A loaded laboratory refrigerator weighs 281 kg and stands on four feet. The front pair is adjustable; we need the fixed rear foot.

It goes under a steel base rail whose underside must be 20 mm above the floor. The rail is 5 mm thick and has a through hole tapped M5, which is the datum. Around it the rail's underside is flat for 33 mm to each side and 24 mm to the rear. Towards the front, the end of another screw stands out 32 mm away.

Each foot normally carries about 700 N. Until the front feet are set, the cabinet can rock on two, which makes 1,380 N. The load stays on for years, on floors that are washed. With two in each refrigerator, that is 6,000 a year.

A fixed height of 20 mm under steady load calls for a stiff block that creeps little. The foot is moulded in PA6 with 30% glass fibre, which holds its height and the screw's grip better than an unfilled plastic.

It is a box of 50 x 40 mm, open at the bottom, so that no thick section sinks or warps. The top is 4 mm thick and the walls are 3 mm at the floor. Their rim has about 460 mm², so even 1,380 N gives only 3 MPa. The size stays within the rail's flat area.

A 12 mm seat thickens the top to 5 mm round a 5.5 mm hole. An M5 x 10 screw from below then has 5 mm left, which fills the rail's thread. Its head sits inside the hollow, 12 mm above the floor.

The outside has 2 degrees of draft and the core 1, so the foot leaves a simple two-part tool.

CAD program (build123d, mm):

```python
"""Rear foot."""

import math
from build123d import *

DRAFT = 1
BASE_Z = 20


def under(x, y, z):
    return Location((x, y, z), (180, 0, 0))


def block(w, d, h, at=(0, 0, 0), r=0, draft=DRAFT):
    """A drafted block that stands on at and narrows away from it; a negative h hangs down."""
    with BuildPart() as part:
        with BuildSketch():
            RectangleRounded(w, d, r) if r else Rectangle(w, d)
        extrude(amount=abs(h), taper=draft)
    return (Pos if h > 0 else under)(*at) * part.part


def peg(d, h, at=(0, 0, 0), draft=DRAFT):
    """The same, round."""
    return Solid.make_cone(d / 2, d / 2 - abs(h) * math.tan(math.radians(draft)), abs(h), Plane(at, (1, 0, 0), (0, 0, h)))


CUT = Mode.SUBTRACT

with BuildPart() as foot:
    add(block(50, 40, -BASE_Z, r=8, draft=2))
    add(block(42.6, 32.6, BASE_Z - 4, (0, 0, -BASE_Z), 4.5), mode=CUT)
    add(peg(12, -1, (0, 0, -4)))  # the screw's seat
    Hole(2.75)

result = foot.part
```
